A small slider feeds the staples forward in a plier stapler. Distances are behind the inner face of the track's front plate, and above or below the top of the rail it rides on.
- Rail: a channel open upward, 8.1 wide outside and 6.9 inside. The track around it is 9.7 wide, with its floor 6.6 below.
- A cover slides 0.7 above the rail. It is 1.5 thick and has a slot 3.6 wide, whose front end lies 7.5 behind the plate when shut. Pulled back, the cover must take the slider along for 110 mm.
- A 3 mm rod runs along the rail, 3 below its top. The spring on it, 4.7 outside and 4.1 inside, pushes forward with 0.9 to 2.1 N.
- A tab in the rail, its rear face 3.8 behind the plate, is the forward stop.
- It must press even the last staple (0.48 wire) to the plate. With the track empty, the blade comes down 0.1 to 0.5 behind the plate and must not jam.
- 200,000 a year.

I fold it as a saddle from 0.5 mm DC01 strip in a progressive die, then case-harden it, because staples and blade rub on it, and nickel plate it.

The saddle is 9.5 mm long and 9.35 wide, with about 0.13 mm of play per side on the rail. Its roof is 0.5 thick and passes under the cover with 0.2 to spare.

The side walls reach forward as toes to 0.35 mm from the plate. That is less than one wire, so they still pinch the last staple. It also puts them in the blade's way when the track is empty, so their upper part slopes back, and the blade wedges the slider rearward instead of landing on it.

A tab 5.2 mm wide folds down inside the rail. Its 3.7 mm hole clears the rod but not the spring, and the tab meets the rail's stop. A 3 mm lug folds up to 1.9 above the rail, into the cover's slot. Reliefs of 0.6 mm beside tab and lug let them bend cleanly.

CAD program (OpenSCAD, mm):

```openscad
// Pusher. The inner face of the track's front plate is at x = -147 and the rail's top at z = 3.9; it feeds toward -x.

$fn = 96;

COVER_Z = 4.6;
NOSE = -147;
RAIL_T = 0.6;
RAIL_TOP = 3.9;
RAIL_TAB_X = NOSE + 3.2;
ROD_Z = 0.9;
PUSHER_T = 0.5;
PUSHER_R = 0.25;
PUSHER_W = 9.35;
PUSHER_L = 9.5;
PUSHER_BOTTOM = -2.2;
// its toes pinch the last staple to the front plate; the blade wedges them back
PUSHER_FRONT = NOSE + 0.35;
PUSHER_ROOF_X = NOSE + 0.8;
PUSHER_TOE_TOP = 2;
PUSHER_TAB_W = 5.2;
PUSHER_TAB_BOTTOM = -1.7;
PUSHER_HOLE = 3.7;
PUSHER_GAP = 0.6;
PUSHER_LUG_X = NOSE + 8;
PUSHER_LUG_W = 3;
PUSHER_LUG_TOP = 5.8;
PUSHER_REAR = PUSHER_FRONT + PUSHER_L;
PUSHER_TAB_X = RAIL_TAB_X + RAIL_T;
PUSHER_TAB_RELIEF = PUSHER_TAB_X + PUSHER_T + 2 * PUSHER_R;
PUSHER_LUG_RELIEF = PUSHER_LUG_X - 2 * PUSHER_R;
PUSHER_TOE = [[PUSHER_FRONT, PUSHER_TOE_TOP], [PUSHER_ROOF_X, RAIL_TOP - PUSHER_R]];

roof = RAIL_TOP + PUSHER_T;
eps = 0.01;

// A box from x0 to x1 and z0 to z1, centred across the x axis.
module block(x0, x1, width, z0, z1) {
    translate([x0, -width / 2, z0])
        cube([x1 - x0, width, z1 - z0]);
}

// A bar along x from x0 to x1, its two top edges rounded.
module rounded_block(x0, x1, width, z0, z1, r) {
    translate([x0, 0, 0])
        rotate([90, 0, 90])
            linear_extrude(x1 - x0)
                hull() {
                    for (side = [-1, 1])
                        translate([side * (width / 2 - r), z1 - r])
                            circle(r);
                    translate([-width / 2, z0])
                        square([width, z1 - z0 - r]);
                }
}

// The arc that rounds the right-angled corner p between its neighbours a and b.
function bend(a, p, b, r) =
    let (u = (a - p) / norm(a - p), v = (b - p) / norm(b - p), n = $fn / 4)
    [for (i = [0:n]) p + r * (u * (1 - sin(90 * i / n)) + v * (1 - cos(90 * i / n)))];

// A sheet bent once, from its side view; corners 1 and 4 are the outside and inside of the bend.
module folded(corners, width) {
    rotate([90, 0, 0])
        linear_extrude(width, center = true)
            polygon(concat(
                [corners[0]],
                bend(corners[0], corners[1], corners[2], PUSHER_R + PUSHER_T),
                [corners[2], corners[3]],
                bend(corners[3], corners[4], corners[5], PUSHER_R),
                [corners[5]]
            ));
}

module channel() {
    difference() {
        rounded_block(PUSHER_FRONT, PUSHER_REAR, PUSHER_W, PUSHER_BOTTOM, roof, PUSHER_R + PUSHER_T);
        rounded_block(PUSHER_FRONT - eps, PUSHER_REAR + eps, PUSHER_W - 2 * PUSHER_T,
                      PUSHER_BOTTOM - eps, RAIL_TOP, PUSHER_R);
    }
}

module toe_cut() {
    rotate([90, 0, 0])
        linear_extrude(2 * PUSHER_W, center = true)
            polygon(concat(
                [[PUSHER_FRONT - eps, COVER_Z], [PUSHER_FRONT - eps, PUSHER_TOE_TOP]],
                PUSHER_TOE,
                [[PUSHER_ROOF_X, COVER_Z]]
            ));
}

// reliefs beside the tab and the lug
module reliefs() {
    block(PUSHER_FRONT - eps, PUSHER_TAB_RELIEF, PUSHER_TAB_W + 2 * PUSHER_GAP, RAIL_TOP - eps, roof + eps);
    block(PUSHER_LUG_RELIEF, PUSHER_REAR + eps, PUSHER_LUG_W + 2 * PUSHER_GAP, RAIL_TOP - eps, roof + eps);
}

// tab, with the hole for the rod
module tab() {
    difference() {
        folded(
            [
                [PUSHER_LUG_RELIEF, roof],
                [PUSHER_TAB_X, roof],
                [PUSHER_TAB_X, PUSHER_TAB_BOTTOM],
                [PUSHER_TAB_X + PUSHER_T, PUSHER_TAB_BOTTOM],
                [PUSHER_TAB_X + PUSHER_T, RAIL_TOP],
                [PUSHER_LUG_RELIEF, RAIL_TOP]
            ],
            PUSHER_TAB_W
        );
        translate([PUSHER_TAB_X - eps, 0, ROD_Z])
            rotate([0, 90, 0])
                cylinder(d = PUSHER_HOLE, h = PUSHER_T + 2 * eps);
    }
}

module lug() {
    folded(
        [
            [PUSHER_TAB_RELIEF, RAIL_TOP],
            [PUSHER_LUG_X + PUSHER_T, RAIL_TOP],
            [PUSHER_LUG_X + PUSHER_T, PUSHER_LUG_TOP],
            [PUSHER_LUG_X, PUSHER_LUG_TOP],
            [PUSHER_LUG_X, roof],
            [PUSHER_TAB_RELIEF, roof]
        ],
        PUSHER_LUG_W
    );
}

module pusher() {
    difference() {
        channel();
        toe_cut();
        reliefs();
    }
    tab();
    lug();
}

pusher();
```
